- Hides the screws where a towel rail meets a bathroom wall, and slides away for fitting.
- Datum: the wall's face, on the rail's axis.
- Rail: 30 mm outside, free from the wall plate to a corner fitting at 317 mm. At least 250 mm must stay free for a towel.
- Wall plate: 66 mm across, 3 mm thick. Its four screw heads lie within 61 mm across and may stand a little proud.
- It must stay where it is pushed, without tools or visible fixings, and not scratch the rail.
- Tiles are uneven.
- Steam, splashes, polished brass look.
- 4,000 a year.

Friction holds it, from a bought 30 × 2 mm O-ring in a groove inside the bore. The groove is 33.5 mm across, which leaves 1.75 mm for the 2 mm cord: a squeeze of one eighth. It is 2.8 mm wide, so the rubber has room to spread. The bore is 30.4 mm.

The back has a recess 67 mm across and 2.5 mm deep. Over a 3 mm plate that leaves 0.5 mm to the wall, so the cover seats on flat metal and not on the tile. A second hollow, 62 mm across and 2 mm deeper, clears the screw heads.

Outside, it steps down from 70 to 60, 50 and 40 mm in a length of 21 mm, and leaves about 295 mm of rail free. It is forged in CW617N brass and then turned; from 70 mm bar nearly two thirds would be chips.

CAD program (FreeCAD, mm):

```python
"""Cover. Its back is z = 0, which lies 0.5 mm off the wall; z points away from the wall."""

import math

import FreeCAD as App
import Part
from FreeCAD import Vector

RAIL_D = 30
PLAY = 0.4
COVER_STEPS = [(70, 8), (60, 12), (50, 16), (40, 21)]  # diameter, and height from its back
COVER_BORE, COVER_RECESS_D, COVER_RECESS = RAIL_D + PLAY, 67, 2.5
COVER_RELIEF_D, COVER_RELIEF = 62, 4.5  # clears the screw heads
GROOVE_D = RAIL_D + 3.5
GROOVE_W = 2.8
GROOVE_AT = 15
COVER_H = COVER_STEPS[-1][1]
COVER_OUTSIDE = [(d / 2, z, r) for (d, top), (_, below) in zip(COVER_STEPS[::-1], COVER_STEPS[-2::-1] + [(0, 0)]) for z, r in ((top, 3), (below, 0.5))]
COVER_INSIDE = [(COVER_RECESS_D / 2, 0, 0.4), (COVER_RECESS_D / 2, COVER_RECESS, 0.5), (COVER_RELIEF_D / 2, COVER_RECESS, 0.3),
                (COVER_RELIEF_D / 2, COVER_RELIEF, 0.8), (COVER_BORE / 2, COVER_RELIEF, 0.5), (COVER_BORE / 2, COVER_H, 0.5)]


def rounded(corners):
    """A polygon of (x, z, rounding) with square corners."""
    points = [Vector(x, 0, z) for x, z, _ in corners]
    arcs = []
    for i, (_, _, radius) in enumerate(corners):
        point = points[i]
        back = (points[i - 1] - point).normalize()
        ahead = (points[(i + 1) % len(points)] - point).normalize()
        middle = point + (back + ahead) * (radius * (1 - math.sqrt(0.5)))
        arcs.append(Part.Arc(point + back * radius, middle, point + ahead * radius).toShape())
    edges = []
    for arc, following in zip(arcs, arcs[1:] + arcs[:1]):
        start, end = arc.Vertexes[-1].Point, following.Vertexes[0].Point
        edges += [arc, Part.LineSegment(start, end).toShape()]
    return Part.Face(Part.Wire(edges))


def turned(corners):
    """A half section, revolved about z."""
    return rounded(corners).revolve(Vector(0, 0, 0), Vector(0, 0, 1), 360)


groove = Part.makeCylinder(GROOVE_D / 2, GROOVE_W, Vector(0, 0, GROOVE_AT - GROOVE_W / 2))

result = turned(COVER_OUTSIDE + COVER_INSIDE).cut(groove)
Part.show(result)
```
